We need 1,200 a year of a three-bladed propeller, 6 inches across with 4 inches of pitch, that turns anticlockwise seen from above inside a duct of 80.5 mm radius. It lifts 8.6 N at 15,200 rpm in a hover and 23 N at 25,000 rpm. It sits on a flat seat 13 mm across, on a 5 mm shaft that stands 15.8 mm above the seat and is threaded over its top 10 mm, and a 6.2 mm high lock nut clamps it from above.

At 25,000 rpm the tips reach 200 m/s. An untapered blade would carry half the density times tip speed squared, 0.5 x 1,200 x 200² = 24 MPa, at its root. So chord and thickness fall outward, from 18.5 mm chord at 28 mm radius to 5 at the tip, and from 2.6 mm thick near the hub to 1.1, measured square to the blade; the program's thicknesses run along the shaft, and so read 3 mm near the hub. Thrust adds bending, so it needs an overspeed test.

I mould it in tough polycarbonate. The blade angle follows the 4 inch pitch, but stops at 31 degrees inside 27 mm radius. The trailing edge stays 0.7 to 0.8 mm thick so that it fills, which costs some efficiency.

The hub is 7 mm high: the nut finds thread, and 2.6 mm of shaft shows above it. The bore widens from 5.06 mm at the seat to 5.2. The gate lies in a small well under the hub, so its stub can't lift the hub off the seat; two more wells keep the balance.

The model, in CadQuery:

```python
"""Propeller. 6 x 4 inch, three blades, for an M5 shaft; hand +1 turns anticlockwise."""

from math import atan, cos, pi, radians, sin, tan
import cadquery as cq

PROP_PITCH = 101.6
HUB_D = 13
HUB_H = 7
PROP_HOLE = [(2.53, 0), (2.6, HUB_H)]
WELL_AT, WELL_D, WELL_DRILL, WELL_DEPTH = -4.5, 2.6, 2.2, 0.8  # under the hub, opposite each blade
WELL_POINT = WELL_DEPTH + WELL_DRILL / 2 / tan(radians(118 / 2))
BLADE = [(4.5, 8.5, 3.6, 3.2, 0), (11, 11.5, 3, 4.2, 0), (19, 16, 2.3, 4.8, 0.3), (28, 18.5, 1.9, 5.1, 0.6), (42, 17.2, 1.6, 4.9, 0.6),
         (56, 13.5, 1.4, 4.2, 0), (68, 9, 1.3, 3.7, -1), (76, 5, 1.1, 3.4, -2)]
CAMBER, ROOT_PITCH = 0.04, 31
TRAILING_EDGE = 0.8
NACA = {0.5: 0.2969, 1: -0.126, 2: -0.3516, 3: 0.2843, 4: -0.1036}  # four-digit thickness: power of the chord's share, factor


def turned(profile):
    """A solid of revolution about z from (radius, z) corners."""
    return cq.Workplane("XZ").polyline(profile).close().revolve(360, (0, 0, 0), (0, 1, 0))


def blade_line(r, chord, thickness, z, sweep, hand):
    """Trailing edge, middle and leading edge of a section's camber line, as (y, z)."""
    pitch = min(atan(PROP_PITCH / (2 * pi * r)), radians(ROOT_PITCH))
    run, rise = chord / 2 * cos(pitch), chord / 2 * sin(pitch)
    return [(hand * (sweep - run), z - rise), (hand * sweep, z + CAMBER * chord), (hand * (sweep + run), z + rise)]


def aerofoil(row, hand, steps=8):
    """A section's points from its trailing edge over the back, round the nose and along the face, as (y, z)."""
    tail, middle, nose = (cq.Vector(*p) for p in blade_line(*row, hand))
    points = []
    for k in range(-steps, steps + 1):
        share = 1 - cos(pi / 2 * k / steps)
        half = 5 * (row[2] - 0.3 * TRAILING_EDGE) * sum(factor * share ** power for power, factor in NACA.items()) + share * TRAILING_EDGE / 2
        camber = nose + (tail - nose) * share + (middle - (nose + tail) * 0.5) * (4 * share * (1 - share))
        points.append((camber.x, camber.y + (half if k < 0 else -half)))
    return points


hand = 1

sections = []
for row in BLADE:
    points = aerofoil(row, hand)
    section = cq.Workplane("YZ", origin=(row[0], 0, 0)).spline(points, parameters=list(range(len(points)))).close()
    sections.append(section.val())
blade = cq.Workplane(obj=cq.Solid.makeLoft(sections))

part = turned([*PROP_HOLE[::-1], (HUB_D / 2 - 0.05, 0), (HUB_D / 2, HUB_H / 2), (HUB_D / 2 - 0.05, HUB_H)])
for angle in (0, 120, 240):
    part = part.union(blade.rotate((0, 0, 0), (0, 0, 1), angle))

# the gate lies in one well, clear of the seat; the other two keep the balance
well = turned([(0, 0), (WELL_D / 2, 0), (WELL_DRILL / 2, WELL_DEPTH), (0, WELL_POINT)]).translate((WELL_AT, 0, 0))
for angle in (0, 120, 240):
    part = part.cut(well.rotate((0, 0, 0), (0, 0, 1), angle))

result = part
```
